A robot's two aluminium fingers need a surface that holds a 29 kg object by friction. Each finger is 15 mm thick and has two faces to cover, a flat one 53 mm long near the tip and one that slants away behind it, 77 mm long with its first 62 mm flat; a pad starts 5 mm from the front end of each. The face near the tip lies 5 mm back from the line where the bare aluminium tips meet. The fingers press with 333 N, and with the fingers shut, pads thicker than 4 mm on the slanted faces would collide. They meet rain, mud and sharp edges, wear out and get replaced. Production takes 240 a year, before spares.

Grip comes first. Two fingers pressing with 333 N must hold 284 N, so friction has to exceed 0.43. Natural rubber gives about 0.6 on dry, clean surfaces, which holds 400 N. Wet or greasy objects remain to be tested.

One outline serves all four faces. At 45 mm it fits the shorter face with its 5 mm start, and it is 15 mm wide like the finger. Over that area 333 N is 0.5 MPa, which rubber bears easily.

On the slanted faces it is 3 mm thick: enough to settle round small unevenness, and below the 4 mm at which the slanted pads would meet. Near the tip that is too thin: 3 mm pads end 2 mm behind the aluminium tips, so nothing under 4 mm thick touches them there, and a thicker plate held only by its edge can rest on bare metal too. The two pads near the tips are therefore cut from 5 mm sheet, which brings them flush with the tips and still lets the fingers shut. The model builds a pad of either thickness from the one outline, and its result is the 5 mm one.

Two weak spots remain. Thin sheet squeezes flush rubber so little that the bare tips carry part of the grip, and a plate that reaches less than 19 mm in between the fingers touches only the tips. Neither can count on the 400 N.

The pads are laser-cut from sheet, so there is no tool to pay for and spares are cheap. They are glued on. The corners are rounded by 2 mm, as a sharp one peels first.

The model, in FreeCAD:

```python
"""Finger pad, in either thickness."""

import FreeCAD as App
import Part
from FreeCAD import Vector

FINGER_T = 15
PAD_L, PAD_T, TIP_PAD_T = 45, 3, 5  # the thicker pads lie flush with the finger tips


def make_finger_pad(thickness):
    rubber = Part.makeBox(PAD_L, FINGER_T, thickness, Vector(0, -FINGER_T / 2, 0))
    corners = [e for e in rubber.Edges
               if e.BoundBox.ZLength > thickness / 2]
    return rubber.makeFillet(2, corners)


result = make_finger_pad(TIP_PAD_T)  # with PAD_T it is the pad of a slanted face
Part.show(result)
```
